Please design the hub that joins a motor's rotor to its sun gear. It turns at up to 1,825 rpm and passes 3.7 Nm at peak, both ways. Depths are from the drive's mounting face.

- Rotor ring: 79.6 mm bore, at 26.5 to 30.4.
- Sun gear: an 8 mm steel shank from 24.4 to 29.6. Ahead of it is a 12 mm collar with two flats 9 mm apart, which start at 24.4 and run forward 1.8 mm.
- Rear bearing: 15 mm bore, at 30.6 to 35.6.
- Encoder magnet: 6 mm across and 2.5 mm thick, on the axis, with its face at 34.6. It must stay 2.5 mm from any steel.
- The fixed coil ends reach back to 28.2, between about 30 and 36 mm radius.

Low inertia matters, because the joint must give way when pushed. 80 a year.

Rotor, bearing and magnet all depend on one axis, so journal, magnet seat and rim are turned in one chucking. 7075 is light, non-magnetic and strong enough for the drive to the sun.

The shank is pressed into a 7.96 mm bore, but I don't trust the press fit with 3.7 Nm. Two jaws, 1.6 mm high and 9.03 mm apart, grip the collar's flats. Contact rises toward the ends of the 4 mm half-flats, so each jaw takes 3.7 / (2 x 0.00265) = 700 N and peaks near 220 MPa, under half the yield.

The disc is dished to a 1.6 mm floor, which clears the coil ends by 0.6 mm. Six windows leave 6 mm spokes and take mass out.

The magnet sits in the journal's end. Behind it a 3 mm vent leads to the shank's bore, and the steel ends exactly 2.5 mm away.

CAD program (build123d, mm):

```python
"""Rotor hub."""

from build123d import *

SEAT = 0.008                                        # a ball bearing's interference in its seat
LEAD = 0.3                                          # lead-in chamfer
STACK_BACK = -26.5
HUB_GRIP = 0.04
ROTOR_ID = 76
ROTOR_SEAT = 79.6
ROTOR_BACK = -30.4
SHAFT_D, SHAFT_END, HUB_FRONT, HUB_BOSS_D, HUB_FLOOR = 8, -29.6, -24.4, 16, 1.6    # the sun's shank in the rotor's hub
SUN_FLATS, JAW_GAP, JAW_FRONT = 9, 9.03, -22.8      # two jaws on the hub drive the sun by two flats on its collar
JOURNAL_D = 15
JOURNAL_END = -34.6
REAR_BEARING_Z = -35.6
MAGNET_D, MAGNET_H = 6, 2.5                         # encoder magnet, in aluminium and 2.5 from any steel
HUB_WINDOWS = (13, 35, 6, 6, 3.5, 30)


def chamfered(profile):
    """Corner points (r, z) of a turned profile; a third number breaks that corner."""
    points = []
    for k, corner in enumerate(profile):
        here = Vector(corner[:2])
        sides = [Vector(profile[(k + step) % len(profile)][:2]) for step in (-1, 1)]
        points += [here + (side - here).normalized() * corner[2] for side in sides] if len(corner) > 2 else [here]
    return [(p.X, p.Y) for p in points]


def half_section(profile):
    with BuildSketch(Plane.XZ) as section:
        Polygon(*chamfered(profile), align=None)
    return section.sketch


HUB_VENT, MAGNET_SEAT = 3, MAGNET_D + 0.05
HUB_PROFILE = [((SHAFT_D - HUB_GRIP) / 2, HUB_FRONT, LEAD), (SUN_FLATS / 2, HUB_FRONT), (SUN_FLATS / 2, JAW_FRONT), (HUB_BOSS_D / 2, JAW_FRONT, LEAD),
               (HUB_BOSS_D / 2, STACK_BACK), (ROTOR_SEAT / 2 - 0.03, STACK_BACK, LEAD), (ROTOR_SEAT / 2 - 0.03, ROTOR_BACK),
               (JOURNAL_D / 2 + 1, ROTOR_BACK), (JOURNAL_D / 2 + 1, REAR_BEARING_Z + 5), ((JOURNAL_D + SEAT) / 2, REAR_BEARING_Z + 5), ((JOURNAL_D + SEAT) / 2, JOURNAL_END, LEAD), (MAGNET_SEAT / 2, JOURNAL_END),
               (MAGNET_SEAT / 2, JOURNAL_END + MAGNET_H), (HUB_VENT / 2, JOURNAL_END + MAGNET_H), (HUB_VENT / 2, SHAFT_END - 0.2), ((SHAFT_D - HUB_GRIP) / 2, SHAFT_END - 0.2)]


def spoke_windows(inner, outer, count, spoke, corner, start):
    with BuildSketch() as windows:
        Circle(outer)
        Circle(inner, mode=Mode.SUBTRACT)
        with PolarLocations(outer / 2, count, start):
            Rectangle(outer + 2, spoke, mode=Mode.SUBTRACT)
        fillet(windows.vertices().filter_by(lambda v: abs(v.Y) > 0.01), corner)
    return windows.sketch


def jaw_gap():
    with BuildSketch() as gap:
        RectangleRounded(HUB_BOSS_D + 8, JAW_GAP, 3.5)
    return gap.sketch


with BuildPart() as hub:
    revolve(half_section(HUB_PROFILE), Axis.Z)
    with BuildSketch(Plane.XY.offset(ROTOR_BACK + HUB_FLOOR)):
        Circle(ROTOR_ID / 2)
        Circle(HUB_BOSS_D / 2, mode=Mode.SUBTRACT)
    extrude(amount=STACK_BACK - ROTOR_BACK - HUB_FLOOR, mode=Mode.SUBTRACT)
    extrude(Pos(0, 0, ROTOR_BACK) * spoke_windows(*HUB_WINDOWS), amount=HUB_FLOOR, mode=Mode.SUBTRACT)
    extrude(Pos(0, 0, HUB_FRONT) * jaw_gap(), amount=JAW_FRONT - HUB_FRONT, mode=Mode.SUBTRACT)

result = hub.part
```
